A strap buckle holds down the lid of a filter unit. This part, on the lid's skirt, is what the buckle's cross bar pulls on.

Datum: inner face and bottom edge of the skirt, which is 1.21 mm painted steel.
- Cross bar: 4 mm diameter, 25 mm clear between the buckle's side bars. Its centre hangs 4 mm outward from the datum face and 2 mm below the edge.
- Pull: 200 N straight down, kept on for months.
- The bar must come off by hand with no more than 10 mm of lift, but not slip off while the strap is slack.
- Inside the skirt a filter frame stands 3.3 mm away and slides past.
- Four per lid, 1200 a year.

There is only 3.3 mm behind the skirt, so the hook is a flat strip spot welded to the inner face. It passes under the edge and turns up outside. In 1.9 mm steel it leaves 1.4 mm to the filter frame.

The strip is 24 mm wide, which gives 0.5 mm each side between the buckle's side bars. The 24 mm back gives room for the welds. A 180 degree bend of 4 mm inside radius puts the bar where the buckle needs it. The 4 mm tip beyond the bend makes the bar rise 8 mm before it is free, so a slack strap stays hooked.

The pull acts 5 mm from the middle of the back. That is 1 N m on a 24 × 1.9 mm section, about 75 MPa with the direct tension. S355 leaves more than four times that for a hard tug. It is laser cut, bent, and powder coated after welding.

CAD program (OpenSCAD, mm):

```openscad
// Lid hook. x points down from the skirt's bottom edge, and z outward; the skirt's inner face lies at z = HEAVY.

$fn = 96;

HEAVY = 1.9;  // thickness, 14 gauge
HOOK_W = 24;
HOOK_R = 4;
HOOK_TIP = 4;
HOOK_BACK = 24;

// Points on an arc about the centre of the bend, from one angle to another.
function arc(r, from, to, steps = $fn / 2) = [
    for (i = [0 : steps])
        let (a = from + (to - from) * i / steps)
        [r * cos(a), HOOK_R + HEAVY + r * sin(a)]
];

// Side view of the hook: the back, the bend and the tip.
module profile() {
    outer = HOOK_R + HEAVY;
    polygon(concat(
        [[-HOOK_BACK, 0]],
        arc(outer, -90, 90),
        [[-HOOK_TIP, 2 * outer], [-HOOK_TIP, 2 * outer - HEAVY]],
        arc(HOOK_R, 90, -90),
        [[-HOOK_BACK, HEAVY]]
    ));
}

rotate([90, 0, 0])
    linear_extrude(HOOK_W, center = true)
        profile();
```
